A lid is wanted for the welded housing of a vacuum trap. Datum: centre of the shell's upper end face, z up, in mm.

- Shell: 165 outside, its mouth bored 161.5 for a depth of 2.5. Welded from outside.
- Outlet stub: 42.7 outside, 38 bore, upright at the centre, its end at z = 4. Welded from outside.
- Purge tube: 6.35 outside, upright at x = 60, its lower end at z = −2. It is welded from below and bears 3 N·m from a valve knob.
- A 6.35 water tube crosses right under the outlet, its top at z = −4.7. It must not throttle the gas.
- 1 bar from outside, gas and bakes to 150 °C, ammonia and hydrogen chloride as dry gas at about 1 mbar.
- 200 a year.

Flat 304 plate is enough for this span. Taken as 5 mm thick and freely supported, it sees 1.24 × 0.1 × 82.5² / 5² = 34 MPa, and about twice that at the outlet hole, well under yield. Over most of its area it is 7 mm thick, because a 2 mm spigot of 161.2 mm centres it in the shell.

The water tube under the outlet decides the mouth. A 4 mm chamfer widens the 38 mm bore to 46 mm below, leaving 1662 − 46 × 6.35 = 1370 mm² beside the tube, more than the bore's 1134 mm².

Welds get their own metal. A land 0.5 mm proud of the shell and a 1.5 mm collar round the stub's 1 mm deep seat melt into the beads. The purge tube passes through a 6.5 mm hole to lie flush underneath.

All round features are turned; the purge hole is drilled in a jig.

The model, in FreeCAD:

```python
"""Top plate."""

import FreeCAD as App
import Part
from FreeCAD import Vector

EDGE = 0.5
SHELL_D = 165
WELD_PLAY = 0.3
SHELL_MOUTH_D = 161.5
TOP_T, TOP_SPIGOT, SEAM_W, SEAM_PROUD, WELD_BEAD = 5, 2, 4, 0.5, 1.5
WELD_SEAT = 1
BELL_MOUTH = 4
STUB_D = 42.7
STUB_BORE = 38
STUB_HOLE = STUB_D + WELD_PLAY
TUBE_HOLE = 6.5
PURGE_X = 60

# half section, as (radius, z)
section = [
    (STUB_BORE / 2 + BELL_MOUTH, -TOP_SPIGOT),
    ((SHELL_MOUTH_D - WELD_PLAY) / 2, -TOP_SPIGOT),  # spigot
    ((SHELL_MOUTH_D - WELD_PLAY) / 2, 0),
    (SHELL_D / 2, 0),  # a land that melts into the bead round the shell
    (SHELL_D / 2 + SEAM_PROUD, SEAM_PROUD),
    (SHELL_D / 2 + SEAM_PROUD, SEAM_W - SEAM_PROUD),
    (SHELL_D / 2, SEAM_W),
    (SHELL_D / 2, TOP_T - EDGE),
    (SHELL_D / 2 - EDGE, TOP_T),
    (STUB_HOLE / 2 + EDGE + WELD_BEAD, TOP_T),  # a collar that melts into the outlet's bead
    (STUB_HOLE / 2 + EDGE, TOP_T + WELD_BEAD),
    (STUB_HOLE / 2, TOP_T + WELD_BEAD),
    (STUB_HOLE / 2, TOP_T - WELD_SEAT),
    (STUB_BORE / 2, TOP_T - WELD_SEAT),
    (STUB_BORE / 2, BELL_MOUTH - TOP_SPIGOT),  # opens the way round the water tube
]
points = [Vector(r, 0, z) for r, z in section]
profile = Part.Face(Part.makePolygon(points + points[:1]))
plate = profile.revolve(Vector(0, 0, 0), Vector(0, 0, 1), 360)

purge = Part.makeCylinder(TUBE_HOLE / 2, TOP_T + TOP_SPIGOT + 2, Vector(PURGE_X, 0, -TOP_SPIGOT - 1))
result = plate.cut(purge)
Part.show(result)
```
